Background: a cardboard robot rabbit has a flat, layered right ear on its lid. This part is the ear's grey front, and it also ties the ear to the lid.

- Behind it lie a wavy core and a back sheet, together 3.9 mm thick. Both start 4 mm above the lid.
- A bead of hot glue, 56 mm long, braces the root. It fills the space under the core and the corner behind the ear, 8 mm back along the tab and 6 mm up the back sheet.
- The ear leans 6 degrees forward from square to the lid.
- The lid's surface is flat for 32 mm either side of the ear's centre. It is stiffened over a strip 26 mm deep, running backward from the ear's front face.
- A pink lining, 96 mm high and 43 mm wide, is glued on the front, starting 10 mm above the lid. Grey must show all round it.
- The ear may rise 133 mm at most above the lid.
- Children stroke it: 1 N at the tip.
- One a year, dry room.

A paper front can carry the ear's colour and its anchor in one piece, so I laser-cut it from 0.3 mm grey craft paper and fold a glue tab at the root.

The root is 62 mm long, within the lid's 64 mm of flat. The leaf rises to 132 mm and is about 80 mm wide, which leaves grey round the lining. Its tip is 18 mm off centre, so the ear looks hand-cut and not like a paddle.

The tab folds back under the core through 84 degrees, which sets the 6-degree lean. It is 22 mm long, so with the core above its start it stays on the 26 mm stiffened strip. It gives 62 × 22 = 1,364 mm² of glue.

The crease alone is only a hinge. 1 N at 132 mm is 132 N mm, which would put 132 / (62 × 0.3² / 6) = 142 N/mm² into the paper, far more than it bears. The hot-glue bead takes this load: its foot is 56 mm long and 12 mm deep, so it sees 132 / (56 × 12² / 6) = 0.1 N/mm². The ear must not be stroked until the bead is in and cold.

Folding the tab backward also hides it behind the ear.

CAD program (CadQuery, mm):

```python
"""Right ear front, drawn lying flat: X runs along the root, Y up the ear from about the lid, Z toward the ear's front. The core lies under Z = 0."""

import math
import cadquery as cq

PAPER = 0.3
TAB_CREASE = 0.4  # inside radius of glue tabs
FLUTE_HEIGHT = 3.6
EAR_ROOT = 62
RIGHT_EAR = dict(tip=(18, 132), sides=((-29, 70), (45, 62)), lean=6)
EAR_TAB = 22  # folded back on to the lid


def sin(degrees):
    return math.sin(math.radians(degrees))


def cos(degrees):
    return math.cos(math.radians(degrees))


def glue_tab(layer, lean):
    """Where the crease of the paper at height layer begins, and the angle by which its tab folds toward -Z."""
    root = (TAB_CREASE + PAPER + (layer - TAB_CREASE) * sin(lean)) / cos(lean)
    return root, 90 - lean


def ear_outline(ear, root):
    left, right = ear["sides"]
    return (
        cq.Workplane("XY")
        .moveTo(-EAR_ROOT / 2, root)
        .threePointArc(left, ear["tip"])
        .threePointArc(right, (EAR_ROOT / 2, root))
        .close()
    )


def folded_tab(root, fold, length, width):
    def crease(radius, angle):
        return radius * sin(angle), radius * cos(angle) - TAB_CREASE

    outside = TAB_CREASE + PAPER
    return (
        cq.Workplane(cq.Plane((0, root, 0), (0, -1, 0), (-1, 0, 0)))
        .moveTo(0, PAPER)
        .threePointArc(crease(outside, fold / 2), crease(outside, fold))
        .polarLine(length, -fold)
        .polarLine(PAPER, -90 - fold)
        .polarLine(length, 180 - fold)
        .threePointArc(crease(TAB_CREASE, fold / 2), (0, 0))
        .close()
        .extrude(width / 2, both=True)
    )


ear = RIGHT_EAR

root, fold = glue_tab(PAPER + FLUTE_HEIGHT, ear["lean"])

result = ear_outline(ear, root).extrude(PAPER).union(folded_tab(root, fold, EAR_TAB, EAR_ROOT))
```
